Wafers spin at 2,000 rpm inside a lying bowl while they are rinsed and dried. This is the bowl's round wall. Lengths run from its front end.

- The bore is 380 mm. An inflated door seal presses on it with 1.4 bar, from 2 to 16 mm.
- A back plate closes it at 300 mm. A frame plate underneath is cut out to a radius of 194 mm round the axis.
- Three pads with 5 mm corners are let into the wall, centred at 153 mm: one of 40 × 120 mm at the top, and one of 40 × 230 mm at 30° to each side.
- Heater mats cover 70° of each flank, from 43 to 243 mm.
- A trough, 70 mm wide inside, lies underneath from 21 mm to the back. Up to 8 l/min of water must reach it, but not the larger pieces of a broken wafer.
- The axis falls 10° to the rear.
- Deionized water and nitrogen at up to 80 °C touch the wall, which must shed no particles.
- Quantity: 120 a year.

A clean, round wall at 120 a year suits rolled sheet. A flat blank of about 1,200 × 300 mm is rolled and welded along one seam. Only then are the openings laser-cut: beside each long pad just 300 - 230 = 70 mm of sheet remain, and a blank cut beforehand would kink there in the rolls. 316L withstands deionized water, and electropolishing leaves it smooth.

The sheet is 2 mm thick. The door seal's pressure stresses it by only 0.14 × 190 / 2 = 13 N/mm², and the 384 mm outside clears the frame by 2 mm. Whether it contains a burst wafer is still to be tested.

Water leaves through fifteen slots of 34 × 16 mm in three staggered rows. The steel between them ties the two sides of the bowl together and holds back larger fragments. Because the bowl falls rearward, the last slot ends 2 mm from the back plate, so little water stays in that corner. No opening starts within 30 mm of the front, which leaves the door seal an unbroken band.

The part in CadQuery (millimetres):

```python
"""Bowl shell."""

import cadquery as cq

BOWL_D = 380
BOWL_WALL = 2
BOWL_LENGTH = 300
BOWL_R = BOWL_D / 2 + BOWL_WALL
PLATE_DEPTH = 27
RINSE_ANGLE, DRY_ANGLE = 30, -30  # clockwise from the top
PAD_W = 40
PAD_CORNER = 5
MANIFOLD_LENGTH = 230
MANIFOLD_DEPTH = 180
IONIZER_LENGTH = 120
BOWL_PADS = ((RINSE_ANGLE, MANIFOLD_LENGTH), (DRY_ANGLE, MANIFOLD_LENGTH), (0, IONIZER_LENGTH))
DRAIN_SLOT, DRAIN_SLOT_PITCH, DRAIN_ROWS = (34, 16), 52, ((-6.5, 74), (0, 100), (6.5, 74))
DRAIN_SLOTS = [(180 + angle, first + i * DRAIN_SLOT_PITCH) for angle, first in DRAIN_ROWS for i in range(5)]


def wall_plane(depth):
    """A workplane just outside the top of the bowl's wall, facing inward.

    The depth counts from the face of the machine's front panel, 27 mm ahead of the bowl's front end, which lies at Z0.
    """
    return cq.Workplane("XZ", origin=(0, BOWL_R + 1, PLATE_DEPTH - depth))


shell = cq.Workplane("XY").circle(BOWL_R).circle(BOWL_D / 2).extrude(-BOWL_LENGTH)

for angle, length in BOWL_PADS:
    pad = wall_plane(MANIFOLD_DEPTH).rect(PAD_W, length).extrude(8).edges("|Y").fillet(PAD_CORNER)
    shell = shell.cut(pad.rotate((0, 0, 0), (0, 0, 1), -angle))

for angle, depth in DRAIN_SLOTS:
    slot = wall_plane(depth).slot2D(*DRAIN_SLOT, angle=90).extrude(8)
    shell = shell.cut(slot.rotate((0, 0, 0), (0, 0, 1), -angle))

result = shell
```
